Six trailing arms carry the track suspension of a 22 kg robot, and each turns on one pin. Design that pin.

Take the middle of its length as zero. Two fixed plates have their inner faces at 32 mm to each side, with a 4.5 mm hole for whatever holds the pin. The arm has two bars, tied together at their other end. In each bar sits a plastic bush with an 8 mm bore, which runs from 21 to 26.5 mm from zero. Its 1 mm flange faces the middle.

The arm swings by less than 15 deg, dry and without grease. Allow for 200 N across the pin from bumps, and for 25 N along it when the robot turns on the spot. The arm must stay central within a few tenths of a millimetre. We need 60 a year.

The pin has to do two jobs: carry the bushes, and keep the arm from wandering sideways. So I turn it in one piece from stainless 303, with two journals and a thicker middle. Stainless needs no coating that would wear off in a dry bush.

The journals are 7.96 mm, a running fit in the 8 mm bores. The middle is 12 mm across and 41.6 mm long, so each shoulder stands 0.2 mm from a bush's flange and takes the side load there.

The whole pin is 64 mm long and fills the space between the plates. An M4 screw through each plate pulls it tight, so the pin stands still and only the bushes turn. The threads go 9 mm deep. With 100 N at each bush, some 8 mm from the plate, the bored journal sees about 17 MPa. Small chamfers lead it into the bushes.

The part in OpenSCAD (millimetres):

```openscad
// Swing pin.

$fn = 96;

BUSH_LIP = 1;
PIVOT = 8;  // bore of the bushes
PIN = PIVOT - 0.04;
PIN_THREAD = 9;  // depth of the M4 threads in the ends of the pins
LEAD_IN = 0.4;
PLAY = 0.1;  // half the gap between each shoulder and its bush
TRACK_GAP = 70;  // over the outer faces of the two fixed plates
PLATE_T = 3;
HANGER_GAP = TRACK_GAP - 2 * PLATE_T;
SWING_GAP = 44;
COLLAR_D = 12;  // the thicker middle
SWING_COLLAR = SWING_GAP - 2 * (BUSH_LIP + 2 * PLAY);

length = HANGER_GAP;
diameter = PIN;
collar = SWING_COLLAR;
collar_d = COLLAR_D;
thread = 4;
deep = PIN_THREAD;
eps = 0.01;

// A round bar with both end rims chamfered.
module chamfered_bar(d, h, c) {
    hull() {
        cylinder(d = d, h = h - 2 * c, center = true);
        cylinder(d = d - 2 * c, h = h, center = true);
    }
}

module shaft() {
    difference() {
        union() {
            chamfered_bar(diameter, length, LEAD_IN);
            cylinder(d = collar_d, h = collar, center = true);
        }
        for (end = [0, 1])
            mirror([0, 0, end])
                translate([0, 0, length / 2 - deep])
                    cylinder(d = thread, h = deep + eps);
    }
}

shaft();
```
